A hard 40 mm rod slides through the lid of a spring cylinder on a robot. It needs a guide that runs without grease and keeps dirt out.

Datum: the lid's outer face.
- Lid: bore 56 mm, 42 mm long; four M8 threads on a 112 mm circle.
- Bought dry liner: 40 mm bore, 44 mm outside, 50 mm long, pressed in.
- Bought rod wiper: 50 mm outside, 7 mm deep, pressed in, lip outward.
- Rod: 263 mm stroke at up to 0.25 m/s, with up to 600 N sideways.
- The rod's eye comes to within 62 mm of the lid.
- The springs pull the rod inward with 4.2 to 19 kN. A service screw in the cylinder's back can push against the rod's end and hold it while the eye is unpinned.
- Liner and wiper must be replaceable while the lid still holds the loaded springs.
- Dusty indoor air. Yearly need: 200.

Liner and wiper could sit in the lid itself, but then a worn liner means releasing the springs. A separate flanged bush comes out on its own, once the eye is off the rod. The service screw must hold the rod before the eye's pin is drawn, or the springs snatch the rod in. Two M6 threads in the bush's flange jack the bush out.

It is turned from C45. The 55.96 mm spigot is 52 mm long, enough for the whole 50 mm liner, and leaves a 6 mm wall round it. At 600 N the liner sees 600 / (40 × 50) = 0.3 MPa.

The wiper goes in from the outside and the liner from the inside. A collar 4 mm thick, bored 41 mm, parts them and gives the wiper a floor, and it clears the rod by 0.5 mm all round. The flange is 136 mm across to take the M8 screws, and 10 mm thick to hold the wiper.

Spigot and liner seat are turned in one chucking, so the rod runs true to the lid's bore. The bush is blackened.

The part in CadQuery (millimetres):

```python
"""Guide bush."""

import math
import cadquery as cq


def polar(r, angle):
    return r * math.cos(math.radians(angle)), r * math.sin(math.radians(angle))


def ring(r, count, first=0):
    return [polar(r, first + 360 * k / count) for k in range(count)]


CLEAR = {3: 3.4, 4: 4.5, 5: 5.5, 6: 6.6, 8: 9, 10: 11, 12: 13.5, 16: 17.5, 24: 26}
PLAY = 0.04  # off the diameter of pilots and running pins; their seats are gauged and finished to H7
BUSH_D = 44
ROD_D = 40
GUIDE_D, GUIDE_FLANGE, GUIDE_L, GUIDE_SCREWS = 56, (136, 10), 52, ring(56, 4)
GUIDE_LINER, ROD_WIPER = (ROD_D, BUSH_D, 50), (ROD_D, 50, 7)  # ISO 3547 and ISO 6195: bore, outside, length

GUIDE_WAY = ROD_D + 1  # a collar of that bore parts the wiper's seat from the liner's

result = (
    cq.Workplane("XY")
    .circle(GUIDE_FLANGE[0] / 2)
    .extrude(GUIDE_FLANGE[1])
    .faces("<Z")
    .workplane()
    .circle((GUIDE_D - PLAY) / 2)
    .extrude(GUIDE_L)
    .faces(">Z")
    .workplane()
    .cboreHole(GUIDE_WAY, ROD_WIPER[1], ROD_WIPER[2])
    .faces("<Z")
    .workplane()
    .hole(BUSH_D, GUIDE_LINER[2] + 1)
    .faces("<Z or >Z")
    .edges()
    .chamfer(0.8)
)

# Threads are plain, at the major diameter.
result = (
    result.faces(">Z")
    .workplane(origin=(0, 0, 0))
    .pushPoints(GUIDE_SCREWS)
    .hole(CLEAR[8])
    .faces(">Z")
    .workplane(origin=(0, 0, 0))
    .pushPoints(ring(37, 2))
    .hole(6)  # the M6 are for jacking it out
)
```
